Body of a small fanless motor that is jet-washed daily. It holds the stator and gives off heat. Lengths are from the front end, heights from the motor's axis.

- Stator: 106.15 mm across, from 35 to 125 mm, shrunk in. Its winding ends reach 149 mm.
- End shields: faces 192 mm apart, spigots 105.98 × 7 mm, outline a 108 × 103 mm rounded square bulging to 118 mm.
- Four M5 screws run the full length at ±43.5, ±41 mm.
- A terminal neck with a foot 74 × 62 mm stands on top, centred at 153 mm. Four M4 screws hold it at ±21.5 mm along and ±22.5 mm across. Its connector, 48 × 22 mm, takes leads from below.
- An M4 earth terminal sits inside the neck, 11 mm forward of its centre and 20 mm to the side.
- 5,000 a year.

The section is the same from end to end, and heat has to reach the skin quickly. That points to a 6063 extrusion, sawn to 192 mm. One 106 mm bore runs right through. The stator and both shields sit in the same cut, which keeps the rotor centred.

The wall is about 6 mm at the sides, or 5.2 mm under the grooves. The corners hold the screw holes, 6.5 mm across, with 3.5 mm of metal to the bore. Shallow grooves, 0.8 mm deep, run along both sides.

A flat deck, 64 mm wide and 59.5 mm above the axis, gives the neck its seat. Over the middle of the bore the metal is only 6.5 mm thick. At the neck's screws, 22.5 mm to the side, it is about 11.5 mm, so their 9.2 mm holes stay blind.

The 50 by 24 mm lead window starts behind the stator core and does not weaken its grip. A milled spot gives the earth terminal bare metal.

The model, in build123d:

```python
"""Frame. Its own z is the motor's axis, from the front end; its own y points up."""

import functools
import math
from build123d import *

PITCH = {3: 0.5, 4: 0.7, 5: 0.8, 6: 1, 8: 1.25, 10: 1.5}
FRAME_X = (180, 372)
MOTOR_W, MOTOR_H, MOTOR_CORNER, MOTOR_BULGE_D, MOTOR_BLEND = 108, 103, 10, 118, 25
DECK_W, DECK_H, DECK_LEDGE = 64, 59.5, 2.5
GROOVES, GROOVE_PITCH, GROOVE_DEPTH = 22, 4, 0.8
STATOR_D = 106
TIE_AT = (43.5, 41)
TIE_HOLE = 6.5
WINDOW, WINDOW_CORNER, WINDOW_DEPTH, FRAME_CHAMFER = (50, 24), 6, 15, 1
BOX_X = 333
BOX_SCREW = 4
NECK_SCREW_AT = (21.5, 22.5)
EARTH_AT = (-11, 20)
DECK_THREAD = (7.7, 8.8)
NECK_THREAD = (8.1, 9.2)
EARTH_SEAT, EARTH_SKIM = (22, 10), 0.3  # the earth terminal's seat is milled bright and kept free of paint
UP = (Align.CENTER, Align.CENTER, Align.MIN)


def tan(degrees):
    return math.tan(math.radians(degrees))


def corners(x, y):
    return [(-x, -y), (x, -y), (x, y), (-x, y)]


def outline(points, plane=Plane.XY):
    """A polygon; a third number rounds that corner."""
    with BuildSketch() as sketch:
        Polygon(*[p[:2] for p in points], align=None)
        for x, y, radius in (p for p in points if len(p) == 3):
            fillet(sketch.vertices().sort_by_distance((x, y, 0))[0], radius)
    return plane * sketch.sketch


def turned(points):
    """The body of revolution about z of a half section given as radius and height."""
    with BuildPart() as body:
        revolve(outline(points, Plane.XZ), Axis.Z)
    return body.part


def tapped(size, depth, drilled=None, pitch=None):
    """The room of a blind tapped hole under z = 0: the thread, the tap drill's run-on and its point."""
    pitch = pitch or PITCH[size]
    core, drilled = (size - pitch) / 2, drilled or depth + 2 * pitch
    return turned([(0, 0), (size / 2, 0), (size / 2, -depth), (core, -depth), (core, -drilled), (0, -drilled - core * tan(20))])


def mirrored(half):
    """A whole outline from its right half."""
    return half + [(-p[0], *p[1:]) for p in reversed(half)]


TIES = corners(*TIE_AT)
NECK_SCREWS = corners(*NECK_SCREW_AT)


def motor_outline():
    """A rounded square with bulging sides, about the motor's axis."""
    with BuildSketch() as sketch:
        RectangleRounded(MOTOR_W, MOTOR_H, MOTOR_CORNER)
        Circle(MOTOR_BULGE_D / 2)
        fillet([v for v in sketch.vertices() if abs(math.hypot(v.X, v.Y) - MOTOR_BULGE_D / 2) < 0.01 and min(abs(v.X), abs(v.Y)) > 1], MOTOR_BLEND)
    return sketch.sketch


@functools.cache
def frame_outline():
    """The extruded section's outside: the shields' outline with the deck on top and fine grooves along both sides."""
    plain = motor_outline().face()
    steps, wave = 4 * GROOVES, []
    for k in range(steps + 1):
        high = GROOVE_PITCH * (k / 4 - GROOVES / 2)
        deep = 0.1 + (GROOVE_DEPTH - 0.1) * (1 - math.cos(math.pi * k / 2)) / 2 if 0 < k < steps else -0.05
        wave.append(((plain & Edge.make_line((0, high), (MOTOR_W, high))).bounding_box().max.X - deep, high))
    with BuildSketch() as grooves:
        with BuildLine():
            for k in range(2, steps - 1, 2):
                ThreePointArc(*wave[k - 1:k + 2])
            Polyline(*wave[-2:], (MOTOR_W, wave[-1][1]), (MOTOR_W, wave[0][1]), *wave[:2])
        make_face()
        mirror(about=Plane.YZ)
    with BuildSketch() as sketch:
        add(plain)
        ledge = DECK_H - DECK_LEDGE
        add(outline(mirrored([(DECK_W / 2 + DECK_LEDGE + 3, MOTOR_H / 2 - 5), (DECK_W / 2 + DECK_LEDGE, ledge, 1.5), (DECK_W / 2 + 0.6, ledge, 0.8), (DECK_W / 2, DECK_H, 1.2)])))
        add(grooves.sketch, mode=Mode.SUBTRACT)
    return sketch.sketch


long, bore = FRAME_X[1] - FRAME_X[0], STATOR_D / 2
deck = Plane((0, DECK_H, BOX_X - FRAME_X[0]), (0, 0, 1), (0, 1, 0))
with BuildPart() as frame:
    extrude(frame_outline(), long)
    add(turned([(0, 0), (bore + FRAME_CHAMFER, 0), (bore, FRAME_CHAMFER), (bore, long - FRAME_CHAMFER), (bore + FRAME_CHAMFER, long), (0, long)]), mode=Mode.SUBTRACT)
    with Locations(*TIES):
        Cylinder(TIE_HOLE / 2, long, align=UP, mode=Mode.SUBTRACT)
    with BuildSketch(deck):
        RectangleRounded(*WINDOW, WINDOW_CORNER)
    extrude(amount=-WINDOW_DEPTH, mode=Mode.SUBTRACT)
    with Locations(deck):
        with Locations(*NECK_SCREWS):
            add(tapped(BOX_SCREW, *NECK_THREAD), mode=Mode.SUBTRACT)
        with Locations(EARTH_AT):
            add(tapped(BOX_SCREW, *DECK_THREAD), mode=Mode.SUBTRACT)
    with BuildSketch(deck):
        with Locations((EARTH_AT[0] + (EARTH_SEAT[0] - EARTH_SEAT[1]) / 2, EARTH_AT[1])):
            SlotOverall(*EARTH_SEAT)
    extrude(amount=-EARTH_SKIM, mode=Mode.SUBTRACT)

result = frame.part
```
